- Seals the lid of a small terminal box on a vehicle, against splashes (IP44).
- Datum: the centre of the box's flat top seat, which is 192 x 58 with 4 mm corners.
- The mouth in that seat is 164 x 42, also with 4 mm corners, and must stay clear for hands and cables.
- The lid is a flat 3 mm steel plate of the seat's size.
- Four collars, 7 across and 2 high, stand on the seat at x = ±88, y = -10 and 21. The lid comes to rest on them.
- It is opened now and then for service, and the seal is used again.
- One per vehicle, so 150 a year.

The lid stops 2 mm above the seat, so the foam must be thicker than that. Three millimetres is squeezed by a third at the screws, which closes small unevenness. The screws go into the collars, 176 mm apart along the lid, so the foam bows it a little. At some 50 kPa the two 8 mm sides push with 0.8 N/mm, which lifts the middle of the 58 x 3 mm plate by less than 0.4 mm. At least 0.6 mm of squeeze, a fifth, is left there, enough against splashes.

Closed-cell EPDM doesn't soak up water and springs back when the lid is opened. The gasket is laser-cut from sheet in one piece, so there are no joints at the corners to leak.

It covers the whole seat: 14 mm wide at the ends, where the collars stand, and 8 mm along the sides. The collar holes are 6.7 mm for 7 mm collars. The foam grips them and stays in place while the lid is off.

CAD program (build123d, mm):

```python
"""Service lid gasket."""

from build123d import *

SERVICE_MOUTH = (164, 42)
SERVICE_LID, SERVICE_LID_SCREWS = (192, 58, 3), [(i * 88, y) for i in (1, -1) for y in (-10, 21)]
FOAM_T = 3
SPACER_D = 8
SPACER_HOLE = SPACER_D - 0.3  # grips a loose spacer 8 across; the collars here are 1 thinner, and so are their holes
DOWN = (Align.CENTER, Align.CENTER, Align.MAX)


def holes(plane, points, d, depth):
    """Holes that go from a plane against its normal."""
    with Locations(*[plane.location * Pos(*point) for point in points]):
        Cylinder(d / 2, depth, align=DOWN, mode=Mode.SUBTRACT)


def level(z):
    return Plane.XY.offset(z)


with BuildPart() as gasket:
    with BuildSketch():
        RectangleRounded(*SERVICE_LID[:2], 4)
        RectangleRounded(*SERVICE_MOUTH, 4, mode=Mode.SUBTRACT)
    extrude(amount=FOAM_T)
    holes(level(FOAM_T), SERVICE_LID_SCREWS, SPACER_HOLE - 1, FOAM_T)

result = gasket.part
```
